A 6 mm round lead leaves a plastic holder on top of a motor's rear cover, and water must not follow it in. The gap is closed by the part you are to design.

Datum: the cover's top face and the lead's axis, which runs parallel to it, 4.1 mm above. To one side of the lead the face is flat; to the other it falls away with a 19.6 mm radius. The holder's front wall is 1.3 mm thick and leans back by 2°, and its mouth will be cut to your outline, up to 5.5 mm from the lead's axis at the top. Inside, the holder is 12 mm wide, and there are 6 mm behind the wall, which a 1.5 mm crimp ring on the lead shares. Two ears, level with the lead's axis, make the ring 10.8 mm wide. The ring pushes forward against your part with up to 30 N.

Sealant is laid round the holder's foot. Oil mist is likely. 20,000 a year.

Oil mist and a tight grip on the sheath point to nitrile rubber, pressed in a mould that parts at the collar.

The bore is 5.5 mm, half a millimetre under the lead, so the rubber stays stretched on the sheath. Round it lies a wall of 1.45 mm, and of 1.35 mm underneath, before stretching. The outline is an arch: round over the lead, with sides that spread by 3° down to the cover. The holder can thus be lowered over it, and wedges it tight. Its foot copies the cover's flat and round sides, so no gap is left below.

The neck is 1.7 mm long, 0.4 mm more than the holder's wall, which leans back by nearly as much at the top of the arch. Behind it a collar, 1.5 mm thick, stands out 1 mm on either side. The collar keeps the grommet from being drawn through the mouth, and cushions the crimp ring against the wall. It could not hold 30 N by itself: on its two sides, each 4.1 x 1.5 mm, that is a shear of 2.4 N/mm², under which soft rubber folds. The ring's ears hold it, as they reach 1.2 mm past the mouth's edge on either side. With the ring it takes 3.4 mm of the 6 mm inside. The front end is upright, so it stands out of the leaning wall by 0.1 mm at the foot and 0.4 mm at the top.

CAD program (build123d, mm):

```python
"""Encoder lead grommet.

The origin is on the motor's axis, 23.7 below the lead's, in the plane of the grommet's front end. +y is up, and the lead leaves toward +z.
"""

import math
from functools import cache
from build123d import *

CORNER = 3
COVER_AT = 102
BODY = 135
LONG_DRAFT = 0.5
COVER_SIDE = 39.4
HOLDER_WALL = 1.3
HOLDER_FOOT = 17
ENCODER_HOLDER_AT = 113.5
ENCODER_LEAD = 6
ENCODER_LEAD_Y = 23.7
GROMMET_WALL = 1.2
GROMMET_COLLAR = 1.5
GROMMET_EAR = 1
GROMMET_GRIP = 0.5  # its bore is so much under the lead: 17% of its wall


def tan(degrees):
    return math.tan(math.radians(degrees))


def housing_section(side, depth=0):
    with BuildSketch() as flat:
        Circle(side / 2)
        with PolarLocations(0, 2):
            Rectangle(side / 2, side / 2, align=(Align.MIN, Align.MIN))
        fillet([v for v in flat.vertices() if abs(v.X * v.Y) > side], CORNER)
    return Plane.XY.offset(-depth) * flat.sketch


COVER = BODY - COVER_AT


def arch(lead, height, depth, ear=0):
    """The grommet's section round its lead."""
    r = lead / 2 + GROMMET_WALL
    with BuildSketch(Plane.XY.offset(-depth)) as flat:
        with Locations((0, height)):
            Circle(r)
        for half in {r, r + ear}:
            foot = half + (height - HOLDER_FOOT) * tan(3)
            Polygon((-foot, HOLDER_FOOT), (foot, HOLDER_FOOT), (half, height), (-half, height), align=None)
    return flat.sketch


@cache
def encoder_seat():
    with BuildPart() as seat:
        extrude(housing_section(COVER_SIDE, COVER_AT - ENCODER_HOLDER_AT), amount=-2 * COVER, taper=LONG_DRAFT)
    return seat.part


@cache
def make_grommet(lead, height, nose, seat):
    neck = HOLDER_WALL + 0.4
    with BuildPart() as grommet:
        extrude(arch(lead, height, -nose), amount=nose + neck, dir=(0, 0, -1))
        extrude(arch(lead, height, neck, GROMMET_EAR), amount=GROMMET_COLLAR, dir=(0, 0, -1))
        add(seat(), mode=Mode.SUBTRACT)
        with Locations((0, height)):
            Hole((lead - GROMMET_GRIP) / 2)
    return grommet.part


result = make_grommet(ENCODER_LEAD, ENCODER_LEAD_Y, 0, encoder_seat)
```
